- Job: carry the magnetism between the two magnets of a toy building rod, so that they pull in series.
- Magnets: discs 5 mm across and 5 mm long, one against each end. Their outer faces must lie 57.9 mm apart.
- Datum: the middle of the rod, on its axis.
- Cover: plastic, moulded round the finished stack. It is a hexagon of 6.1 mm across flats, and needs at least 1.2 mm of wall over this part.
- The discs must lie flat on the ends, because any air gap costs pull.
- Load: the press of the mould's end slides while the hot plastic fills.
- Stored in ordinary workshop air before moulding. Afterwards, small holes left by the mould's centring pins still let air reach it.
- 360,000 a year.

The magnets leave 57.9 − 2 x 5 = 47.9 mm for the length. The diameter is my choice: 3 mm leaves 1.55 mm of plastic on the flats, so a core that sits slightly off centre still has its full wall.

The steel should be magnetically soft and cheap to form. Low-carbon C10C wire is both. At 360,000 a year the piece is sheared from the wire and its ends are squared in one blow, which is quicker than turning. Square ends matter more than anything else here, since a slanting one would leave a wedge of air under the disc.

Both rims have a 0.2 mm chamfer, so no burr holds a magnet off, and a flat 2.6 mm across remains. Zinc plating keeps rust away in storage, and later at the pin holes.

The part in CadQuery (millimetres):

```python
"""Core."""

import cadquery as cq

ROD_L = 58  # from ball to ball
MAGNET_L = 5
POLE_GAP = 0.05  # a steel ball sits at each end of the rod; the plastic cover bears it and keeps it this far off the disc
POLE_AT = ROD_L / 2 - POLE_GAP
CORE_D, CORE_L, CORE_EDGE = 3, 2 * (POLE_AT - MAGNET_L), 0.2

result = (
    cq.Workplane("XY")
    .circle(CORE_D / 2)
    .extrude(CORE_L / 2, both=True)
    .faces("<Z or >Z")
    .edges()
    .chamfer(CORE_EDGE)
)
```
